We need 80 front housings a year for an underwater boat motor, each joining a vertical support tube to the motor, guarding the propeller from the bottom and taking 245 N of forward thrust from the front bearing. Measured from the crossing of shaft and tube axes, the 28.575 mm tube ends 48 mm up and brings down two 6 mm leads, and has two 4.1 mm blind recesses in its rear, 66 and 78 mm up; the 26 × 8 mm bearing has its rear face 32 mm forward, where a brush plate is also held by M4 screws 18.5 mm either side. The motor's 92 mm shell butts 24 mm aft, with a spigot of 84.94 × 10 mm, a timing notch 40.5 mm to one side and M6 through-bolts 33 mm either side, and the propeller behind it sweeps a radius of 133 mm.

A streamlined hollow body with a socket, a fin and a skeg is a casting. At 80 a year I choose a sand casting in A356 with a cored inside, machined only at its seats and then powder-coated, with seats and threads masked, because the coat is thicker than their fits allow.

The nose is 92 mm across, like the shell, with a wall of about 6 mm. A bulkhead inside holds the bearing in a 25.99 mm press seat, and the shoulder ahead of it takes the thrust. The leads pass up through a 20 mm hole.

The tube stands on the floor of a socket 38 mm deep. Its 28.75 mm bore leaves room for adhesive, with an O-ring groove below. Two 3.97 mm holes from aft take pressed dowels, which enter the tube's recesses and lock the heading.

An 85 mm bore centres the shell, and a dowel in its floor enters the timing notch. The skeg reaches 142 mm below the shaft, 9 mm deeper than the propeller, so it touches ground first while the shaft is nearly level.

The model, in CadQuery:

```python
"""Pod nose."""

import math
import cadquery as cq

SIDES = (-1, 1)  # port, starboard
LEAD_IN = 1
POD_R = 46
NOSE_TIP, NOSE_LENGTH, NOSE_WALL, SEAM_X = -153, 150, 6, 24
SOCKET_D, SOCKET_TOP, SOCKET_DEPTH, SOCKET_BORE, LEAD_WAY = 38, 86, 38, 28.75, 20
SOCKET_FLOOR, SOCKET_GROOVE = SOCKET_TOP - SOCKET_DEPTH, (31.7, 2.65, 5)  # the tube stands on the floor; root, width and height over it of the groove for O-ring 28 x 2
HEADING_PIN = (4, 8)
HEADING_HOLE = 3.97
HEADING_ZS = (18, 30)
SKEG = ((-104, -25), (-72, -85, 200), (-28, -132, 90), (4, -143, 30), (21, -140, 3), (-8, -56, 20), (-6, -25))
FIN, SKEG_HALF, ROOT_R = ((-70, 36), (-10, 82), (-10, 36)), 4, 2.5
BORE_R = 39
SPIGOT_D = 85
SPIGOT = 10
CLOCK_R = 40.5
CLOCK_HOLE = (2.97, 9)
BULKHEAD, BOSS_D, BRUSH_FACE, CORE_NECK = (-47, -35), 46, -32, 20
TIE_R, TIE_BOSS, TIE_TOP, TIE_TAP = 33, 14, 13, 16
BEARING = (10, 26, 8)
BEARING_SEATS = (25.99, 26.015)
BRUSH_SCREW_Y = 18.5


def outline(points):
    """A flat face through corners (u, v) or (u, v, radius)."""
    sketch = cq.Sketch().polygon([p[:2] for p in (*points, points[0])])
    for p in points:
        if len(p) > 2:
            sketch = sketch.vertices(cq.selectors.NearestToPointSelector((p[0], p[1], 0))).fillet(p[2]).reset()
    return sketch


def lathe_x(profile):
    """Revolves corners (x, radius) or (x, radius, fillet) about the X axis."""
    return cq.Workplane("XY").placeSketch(outline(profile)).revolve(360, (0, 0, 0), (1, 0, 0))


def lathe_z(profile):
    """Revolves corners (radius, z) about the Z axis."""
    return cq.Workplane("XZ").polyline(profile).close().revolve(360, (0, 0, 0), (0, 1, 0))


def blade(points, half, taper=3):
    """An upright blade through corners (x, z) or (x, z, radius) that narrows from its middle to both sides."""
    middle = outline(points).wires().val()
    side = middle.offset2D(-half * math.tan(math.radians(taper)), "intersection")[0]
    halves = [cq.Solid.makeLoft([middle, side.moved(cq.Location((0, 0, s * half)))]) for s in SIDES]
    return cq.Workplane("XY").newObject(halves).rotate((0, 0, 0), (1, 0, 0), 90)


def holes(x, points, d, depth):
    """Round holes that run along -X from their mouths (y, z) at x; threads are plain, at their major diameter."""
    return cq.Workplane("YZ", origin=(x, 0, 0)).pushPoints(points).circle(d / 2).extrude(-depth)


def ogive(length, r, end):
    """A round nose that runs on as a cylinder to x = end."""
    return (
        cq.Workplane("XZ")
        .moveTo(NOSE_TIP + NOSE_LENGTH, r)
        .ellipseArc(length, r, 90, 180)
        .lineTo(end, 0)
        .lineTo(end, r)
        .close()
        .revolve(360, (0, 0, 0), (1, 0, 0))
    )


def at_root(edge):
    """Whether an edge lies where the socket or the skeg meets the pod."""
    p = edge.Center()
    return p.x < SEAM_X - 1 and abs(p.y) > 0.1 and math.hypot(p.y, p.z) < POD_R + 0.1


def nose_outside():
    socket = lathe_z([(0, 20), (SOCKET_D / 2 + 2, 20), (SOCKET_D / 2, SOCKET_TOP), (0, SOCKET_TOP)])
    return (
        ogive(NOSE_LENGTH, POD_R, SEAM_X)
        .union(socket)
        .union(blade(SKEG, SKEG_HALF))
        .edges("not %CIRCLE")
        .filter(at_root)
        .fillet(ROOT_R)
        .union(blade(FIN, SKEG_HALF - 1))
    )


def nose_room():
    """The cored inside: two chambers and the neck through the bulkhead between them"""
    front = (
        ogive(NOSE_LENGTH - 1.5 * NOSE_WALL, POD_R - NOSE_WALL, 0)
        .cut(cq.Workplane("YZ", origin=(BULKHEAD[0], 0, 0)).circle(POD_R).extrude(60))
        .faces(">X")
        .edges()
        .fillet(4)
    )
    rear = lathe_x([
        (BULKHEAD[0] - 1, 0),
        (BULKHEAD[0] - 1, CORE_NECK / 2),
        (BRUSH_FACE, CORE_NECK / 2),
        (BRUSH_FACE, BOSS_D / 2),
        (BULKHEAD[1], BOSS_D / 2, 2),
        (BULKHEAD[1], BORE_R, 4),
        (SEAM_X, BORE_R),
        (SEAM_X, 0),
    ])
    inner, outer = TIE_R - TIE_BOSS / 2, 60
    ties = (
        cq.Workplane("YZ", origin=(BULKHEAD[1] - 1, 0, 0))
        .pushPoints([(s * (inner + outer) / 2, 0) for s in SIDES])
        .rect(outer - inner, TIE_BOSS)
        .extrude(TIE_TOP + 1 - BULKHEAD[1])
        .edges("|X")
        .fillet(TIE_BOSS / 2 - 0.5)
    )
    return front.union(rear).cut(ties)


def socket_room():
    """The tube's seat with its lead-in and O-ring groove, and the way of the leads through its floor"""
    r, (root, width, start) = SOCKET_BORE / 2, SOCKET_GROOVE
    low, high = SOCKET_FLOOR + start, SOCKET_FLOOR + start + width
    return lathe_z([(0, 30), (LEAD_WAY / 2, 30), (LEAD_WAY / 2, SOCKET_FLOOR), (r, SOCKET_FLOOR), (r, low), (root / 2, low), (root / 2, high), (r, high), (r, SOCKET_TOP - LEAD_IN), (r + LEAD_IN, SOCKET_TOP), (0, SOCKET_TOP)])


spigot_seat = lathe_x([
    (SEAM_X - SPIGOT - 0.2, 0),
    (SEAM_X - SPIGOT - 0.2, SPIGOT_D / 2),
    (SEAM_X - 1, SPIGOT_D / 2),
    (SEAM_X, SPIGOT_D / 2 + 1),
    (SEAM_X, 0),
])
bearing_seat = lathe_x([
    (BRUSH_FACE - BEARING[2], 0),
    (BRUSH_FACE - BEARING[2], BEARING_SEATS[0] / 2),
    (BRUSH_FACE - 0.5, BEARING_SEATS[0] / 2),
    (BRUSH_FACE, BEARING_SEATS[0] / 2 + 0.5),
    (BRUSH_FACE, 0),
])
tie_points = [(s * TIE_R, 0) for s in SIDES]
brush_points = [(s * BRUSH_SCREW_Y, 0) for s in SIDES]
heading_points = [(0, SOCKET_FLOOR + z) for z in HEADING_ZS]

result = (
    nose_outside()
    .cut(nose_room())
    .cut(spigot_seat)
    .cut(bearing_seat)
    .cut(holes(SEAM_X - SPIGOT - 0.2, [(CLOCK_R, 0)], *CLOCK_HOLE))
    .cut(holes(TIE_TOP, tie_points, 6, TIE_TAP))
    .cut(holes(BRUSH_FACE, brush_points, 4, BRUSH_FACE - BULKHEAD[0] + 2))
    .cut(holes(TIE_TOP, tie_points, 5, TIE_TAP + 5))
    .cut(socket_room())
    .cut(holes(SOCKET_D / 2 + 1, heading_points, HEADING_HOLE, HEADING_PIN[1]))
)
```
